This is the front half of a 60,000 rpm spindle's body. Distances run from its front face to the rear.

- A ring screws into the front, M27 x 0.75, and clamps a bearing cartridge, Ø25.99, that lies from 8 to 45 mm.
- A Ø14 locknut turns from 43 to 53.5 mm and a Ø9 coupling from 60 to 74 mm.
- The motor's front bearing, 13 x 4, ends at 86.5 mm.
- The motor housing, Ø30, butts at 75 mm with an M27 x 0.75 thread 6 mm long and a Ø26 pilot bore.
- The holder's Ø30 H7 ring surrounds the body from 54 to 67 mm; a shoulder must land on its Ø36 end at 67 mm. A clamping cone squeezes the body from 47 to 54 mm.

Cooling air, 30 l/min, must get from the motor past its shielded bearing to the cartridge. The cutter's 30 N acts 51.5 mm ahead of the face. A 27 mm spanner should fit. 500 a year.

Bearing alignment rules here. The seats open at opposite ends, with a narrower bore between them, so grinding takes two holdings: the outside and the cartridge's bore in the first, the rear pilot and the motor bearing's seat in the second, clocked true on the ground outside. The part is turned from stainless 303, which cuts well and doesn't rust in the cooling air.

The outside is Ø30, with a Ø33 collar from 67 to 75 mm as the shoulder. Around the cartridge the wall is 2 mm; bending there is only 30 × 96.5 / 1155 = 2.5 MPa. From 45 to 66 mm the bore narrows to Ø18. That clears the locknut and puts 6 mm of wall under the clamping cone, so its squeeze stays off the bearings. A Ø11 bore houses the rest of the coupling.

At the rear are the M27 thread, a Ø25.98 pilot and the Ø13.004 bearing seat. Three Ø3 holes on an 18 mm circle run 21.5 mm in from the rear face and open into the Ø18 room, which takes the air round the bearing.

Two flats, 27 mm across, lie from 61 to 73 mm. The spanner reaches them with the spindle out of its holder.

The model, in FreeCAD:

```python
"""Nose housing. z = 0 is the front face; the constants that end in _Z count from a plane 68 mm behind it."""

import math

import FreeCAD as App
import Part
from FreeCAD import Vector

EDGE, LEAD_IN = 0.3, 0.5
PILOT_PLAY = 0.04
SEAT_FIT = 0.004
RELIEF_W = 2
RELIEF_UNDER, RELIEF_OVER = 1.2, 0.2  # thread reliefs, from the major diameter
BODY_D = 30  # h6, in an H7 seat
LEDGE_Z = -14
RING_T = 8
HUB_L = 5
SLIDE_Z = LEDGE_Z + RING_T
NOSE_Z = -68
JOINT_Z = 7
STOP_D, STOP_Z = 33, SLIDE_Z + HUB_L  # a collar that lands on the end of the holder's ring and sets the spindle's depth
NOSE_THREAD = 27
THREAD_DEPTH = 8  # of the housings' inside threads with their reliefs
NOSE_BEARING, MOTOR_BEARING = (10, 22, 6), (5, 13, 4)  # ISO 15 sizes
WEB_L = 21
SPRING_GAP = 2
CARTRIDGE_D = 26
LAND_OVER = 2
FRONT_BEARING_Z = NOSE_Z + THREAD_DEPTH
SPACER_Z = FRONT_BEARING_Z + NOSE_BEARING[2]
NOSE_SPRING_Z = SPACER_Z + WEB_L
REAR_BEARING_Z = NOSE_SPRING_Z + SPRING_GAP
LOCKNUT_Z = REAR_BEARING_Z + NOSE_BEARING[2]
CARTRIDGE_END_Z = LOCKNUT_Z + LAND_OVER
LOCKNUT_ROOM_D, LOCKNUT_ROOM_Z = 18, -2
BYPASS_D, BYPASS_L, BYPASS_COUNT, BYPASS_START = 3, 21.5, 3, 30  # cooling air goes round the rotor's shielded bearing
BODY_THREAD, BODY_THREAD_L, BODY_PILOT_D, COUPLING_ROOM_D = 27, 7, 26, 11
BODY_AF, BODY_FLAT_L, NOSE_FLAT_Z = 27, 12, -7  # for the 27 spanner
NOSE_TOP_Z = 18.5


def half_section(*corners):
    """Half the section of a round piece. A corner is (diameter, z), with a third size if it is chamfered."""
    points = [Vector(d / 2, 0, z) for d, z, *_ in corners]
    outline = []
    for i, (d, z, *size) in enumerate(corners):
        if size:
            for neighbour in (points[i - 1], points[(i + 1) % len(points)]):
                outline.append(points[i] + (neighbour - points[i]).normalize() * size[0])
        else:
            outline.append(points[i])
    return Part.Face(Part.makePolygon(outline + outline[:1]))


def beside_flats(across, z, length):
    """What lies outside two flats that face along X."""
    return [Part.makeBox(BODY_D, BODY_D, length, Vector(x, -BODY_D / 2, z))
            for x in (-across / 2 - BODY_D, across / 2)]


stop, joint, top, cartridge, room = (z - NOSE_Z for z in (STOP_Z, JOINT_Z, NOSE_TOP_Z, CARTRIDGE_END_Z, LOCKNUT_ROOM_Z))
relief, pilot = BODY_THREAD - RELIEF_UNDER, BODY_PILOT_D - PILOT_PLAY / 2
seat, seat_end = MOTOR_BEARING[1] + SEAT_FIT, top - MOTOR_BEARING[2]
housing = half_section(
    (NOSE_THREAD, 0), (BODY_D, 0, EDGE), (BODY_D, stop), (STOP_D, stop, EDGE), (STOP_D, joint, EDGE), (relief, joint),
    (relief, joint + RELIEF_W), (BODY_THREAD, joint + RELIEF_W), (BODY_THREAD, joint + BODY_THREAD_L - LEAD_IN),
    (pilot, joint + BODY_THREAD_L), (pilot, top, LEAD_IN), (seat, top, EDGE), (seat, seat_end),
    (COUPLING_ROOM_D, seat_end), (COUPLING_ROOM_D, room), (LOCKNUT_ROOM_D, room), (LOCKNUT_ROOM_D, cartridge),
    (CARTRIDGE_D, cartridge), (CARTRIDGE_D, THREAD_DEPTH, EDGE), (NOSE_THREAD + RELIEF_OVER, THREAD_DEPTH),
    (NOSE_THREAD + RELIEF_OVER, THREAD_DEPTH - RELIEF_W), (NOSE_THREAD, THREAD_DEPTH - RELIEF_W),
).revolve(Vector(0, 0, 0), Vector(0, 0, 1), 360)
for i in range(BYPASS_COUNT):
    angle = math.radians(BYPASS_START + i * 360 / BYPASS_COUNT)
    x, y = LOCKNUT_ROOM_D / 2 * math.cos(angle), LOCKNUT_ROOM_D / 2 * math.sin(angle)
    housing = housing.cut(Part.makeCylinder(BYPASS_D / 2, BYPASS_L, Vector(x, y, top - BYPASS_L)))
for side in beside_flats(BODY_AF, NOSE_FLAT_Z - NOSE_Z, BODY_FLAT_L):
    housing = housing.cut(side)

result = housing.removeSplitter()
Part.show(result)
```
